Lower plate of a walking robot's hull, which also closes its rear. Datum: centre of the underside; x left, y rearward, z up.

- Six servos stand on it, axes at (±51.5, ±93.5), turned 45°, and (±73.7, 0), tails inward, ending 35.1 from the axis. M2 holes: 8.3 and 32.75 from the axis, ±10.25 across. A 20 mm horn turns below; a band 12.6 wide stands 1.5 proud there, up to 33.5 from the axis. A lead plugs in from below, 13.2 from the axis and up to 7.4 across, and rises behind each tail.
- M2 screws enter at (±43.4, ±18.4), (±35.3, ±38.5), (±38, −105).
- A 43 × 90 battery centred at y = 6 enters from below. Its six 16 mm wide holders spread 5.6 mm beyond it: at both ends, and at the sides at y = −29 and 41. Hatch: M3 at (±28.5, −14 and 26). Fingers reach a plug up to y = 82.
- Drivers pass at (±27, 101.5), (±11.5, −79).
- Rear, z = 17.5: switch 27.5 × 11 at x = −9; 8 mm socket at x = 16. Upper plate: z = 33.5.
- A front lip fills |x| < 33 to y = −100.
- Each hip pulls 65 N in plane.
- 400 yearly.

Nearly everything here is a hole pattern in one plane, so I laser-cut 1.5 mm aluminium and bend up only the rear panel. One piece saves a joint at the switch. The panel is 66 mm wide and 33.2 mm high, which leaves 0.3 mm under the upper plate.

Each servo gets an opening for its horn and raised band, with four 2.4 mm holes. Behind its tail a 10 mm wide slot lets the lead through.

The battery opening is 48 × 95 mm, 2.5 mm clear all round. Where the holders spread it has 18 mm wide notches, reaching 6.2 mm from the pack, so the rest of the plate stays whole. A 30 mm wide bay runs on to y = 82 for finger and thumb.

The hatch's screws are undone often, and the sheet is too thin to tap, so those four holes are 4.4 mm seats for M3 clinch nuts. Four 7 mm holes pass a hex driver. The 65 N lies in the plane of the sheet, where it is stiffest.

The part in CadQuery (millimetres):

```python
"""Hull bottom. The lower plate, with the battery bay and the rear panel. Its underside is drawn at z = 83, not at 0"""

import math
import cadquery as cq

SHEET = 1.5
RELIEF = 1.5  # width of the slit beside a flange
M2_FREE = 2.4
M3_SEAT = 4.4
DRIVER_HOLE = 7
LARGE = dict(face=16, band_end=33.5, holes=(8.3, 32.75), across=10.25)
HORN_ROOM = 10.5
CASE_PLATE = LARGE["face"] + SHEET  # the outside of a flat plate on a large servo
HIP_Z = 100.5
CORNER_X, CORNER_Y, MIDDLE_X, CORNER_ANGLE = 51.5, 93.5, 73.7, 45
HULL_TOP, HULL_BOTTOM = HIP_Z + CASE_PLATE, HIP_Z - CASE_PLATE
HULL_END, PANEL_HALF, PANEL_BEND_HALF, PANEL_LIP = 110.5, 41, 33, 10.5
WALL_LINE = [(54, 16.5), (41.5, 29), (41.5, 48)]
WALL_SCREW_IN = 6.2
CORNER_SCREWS = [(-38, -105), (38, -105)]
SERVO_WINDOW_HALF = 7.7
LIDAR_Y = -90.5
LIDAR_SCREW = 11.5
BATTERY = (43, 90, 30)
BATTERY_Y = 6
BAY_ROOM = 2.5
TRAY_FLANGE, TRAY_FLANGE_Y = (16, 13), 35  # width and straight height of the six flanges, and the place of those at the sides
FLARE_ROOM = 6.2
PLUG_BAY = (30, 82)  # width and rear end of the opening behind the hatch, through which finger and thumb reach the pack's plug
TRAY_SCREWS = [(x, BATTERY_Y + y) for x in (-28.5, 28.5) for y in (-20, 20)]
LEAD_HOLE_AT, LEAD_HOLE_D = 40, 10  # each swing servo's lead leaves the hull behind its tail, over edging strip
SWITCH_X = -9
JACK_X = 16
SWITCH_HOLE = (27.5, 11)
SHIELD_SCREWS = [(-27, 101.5), (27, 101.5)]

HIPS = {"front left": (CORNER_X, -CORNER_Y, -CORNER_ANGLE), "middle left": (MIDDLE_X, 0, 0), "rear left": (CORNER_X, CORNER_Y, CORNER_ANGLE),
        "front right": (-CORNER_X, -CORNER_Y, 180 + CORNER_ANGLE), "middle right": (-MIDDLE_X, 0, 180), "rear right": (-CORNER_X, CORNER_Y, 180 - CORNER_ANGLE)}
WALL_SCREWS = []
for (ax, ay), (bx, by) in zip(WALL_LINE, WALL_LINE[1:]):
    inward = WALL_SCREW_IN / math.hypot(bx - ax, by - ay)
    x, y = (ax + bx) / 2 - inward * (by - ay), (ay + by) / 2 - inward * (ax - bx)
    WALL_SCREWS += [(x, y), (x, -y), (-x, y), (-x, -y)]
LIDAR_SCREWS = [(x, LIDAR_Y + y) for x in (-LIDAR_SCREW, LIDAR_SCREW) for y in (-LIDAR_SCREW, LIDAR_SCREW)]


def case_holes(servo):
    return [(along, side * servo["across"]) for along in servo["holes"] for side in (-1, 1)]


def servo_window(servo, half, hole=M2_FREE):
    """What a plate leaves open on a servo's face: horn, raised band and four screws."""
    band = (
        cq.Workplane("XY")
        .box(servo["band_end"] + 0.4, 2 * half, 4 * SHEET, centered=(False, True, True))
        .edges("|Z and >X").fillet(0.6)
    )
    return (
        cq.Workplane("XY")
        .circle(HORN_ROOM).extrude(2 * SHEET, both=True)
        .union(band)
        .pushPoints(case_holes(servo)).circle(hole / 2).extrude(2 * SHEET, both=True)
    )


def hull_plate():
    """The hull plate with six servo places, and the screws of the side walls and the pillars."""
    quarter = [(68.5, 13.4, 2.5), (54.5, 16.5, 6), (42, 29, 4), (42, 48, 4), (50, 70), (57.6, 81, 2.5), (CORNER_X, CORNER_Y), (PANEL_HALF, 100), (PANEL_HALF, HULL_END - 0.5, 2)]
    half = [(p[0], -p[1]) for p in reversed(quarter)] + [p[:2] for p in quarter]
    plate = (
        cq.Workplane("XY", origin=(0, 0, HULL_BOTTOM))
        .polyline(half + [(-x, y) for x, y in reversed(half)]).close()
        .extrude(SHEET)
    )
    for x, y, *radius in quarter:
        if radius:
            plate = (
                plate.edges("|Z")
                .filter(lambda e: abs(abs(e.Center().x) - x) < 0.01 and abs(abs(e.Center().y) - y) < 0.01)
                .fillet(radius[0])
            )
    window = servo_window(LARGE, SERVO_WINDOW_HALF)
    lead_hole = (
        cq.Workplane("XY")
        .pushPoints([(LEAD_HOLE_AT - LEAD_HOLE_D / 4, 0)])
        .slot2D(1.5 * LEAD_HOLE_D, LEAD_HOLE_D)
        .extrude(2 * SHEET, both=True)
    )
    opening = window.union(lead_hole)
    for x, y, angle in HIPS.values():
        plate = plate.cut(opening.rotate((0, 0, 0), (0, 0, 1), angle + 180).translate((x, y, HULL_BOTTOM)))
    return plate.pushPoints(WALL_SCREWS + CORNER_SCREWS).circle(M2_FREE / 2).cutBlind(SHEET)


hull = (
    hull_plate()
    .pushPoints([(0, -HULL_END)])
    .rect(2 * (PANEL_BEND_HALF + RELIEF), 2 * PANEL_LIP + 0.6).cutBlind(SHEET)
    .pushPoints(TRAY_SCREWS).circle(M3_SEAT / 2).cutBlind(SHEET)
    .pushPoints(SHIELD_SCREWS + LIDAR_SCREWS[1::2]).circle(DRIVER_HOLE / 2).cutBlind(SHEET)
)

# battery bay: width, length, corner radius and middle of each opening
for width, length, radius, y in [
    (BATTERY[0] + 2 * BAY_ROOM, BATTERY[1] + 2 * BAY_ROOM, 3, BATTERY_Y),
    (PLUG_BAY[0], PLUG_BAY[1] - BATTERY_Y, 5, (PLUG_BAY[1] + BATTERY_Y) / 2),
    (TRAY_FLANGE[0] + 2, BATTERY[1] + 2 * FLARE_ROOM, 1, BATTERY_Y),
    (BATTERY[0] + 2 * FLARE_ROOM, TRAY_FLANGE[0] + 2, 1, BATTERY_Y - TRAY_FLANGE_Y),
    (BATTERY[0] + 2 * FLARE_ROOM, TRAY_FLANGE[0] + 2, 1, BATTERY_Y + TRAY_FLANGE_Y),
]:
    bay = cq.Workplane("XY").box(width, length, 4 * SHEET).edges("|Z").fillet(radius)
    hull = hull.cut(bay.translate((0, y, HULL_BOTTOM)))

# what the plate gives up for the rear panel, with a slit on each side
relief = (
    cq.Workplane("XY", origin=(0, HULL_END - 2.5 * SHEET, HULL_BOTTOM - SHEET))
    .box(2 * (PANEL_BEND_HALF + RELIEF), 2.5 * SHEET + 3, 3 * SHEET, centered=(True, False, False))
    .edges("|Z and <Y").fillet(0.5)
)

# rear panel, bent up from the plate
panel_top = HULL_TOP - SHEET - 0.3
panel_root = HULL_END - 2 * SHEET - 2
panel = (
    cq.Workplane("YZ")
    .polyline([
        (panel_root, HULL_BOTTOM),
        (HULL_END, HULL_BOTTOM),
        (HULL_END, panel_top),
        (HULL_END - SHEET, panel_top),
        (HULL_END - SHEET, HULL_BOTTOM + SHEET),
        (panel_root, HULL_BOTTOM + SHEET),
    ]).close()
    .extrude(PANEL_BEND_HALF, both=True)
    .edges("|X and >Y and <Z").fillet(2 * SHEET)
    .edges(cq.selectors.NearestToPointSelector((0, HULL_END - SHEET, HULL_BOTTOM + SHEET))).fillet(SHEET)
    .faces(">Z").edges("|Y").fillet(2)
)
panel_holes = (
    cq.Workplane("XZ", origin=(0, HULL_END, 0))
    .pushPoints([(SWITCH_X, HIP_Z)]).rect(*SWITCH_HOLE)  # standard cut-out of a snap-in rocker switch
    .pushPoints([(JACK_X, HIP_Z)]).circle(4.1)
    .extrude(SHEET)
)

result = hull.cut(relief).union(panel.cut(panel_holes))
```
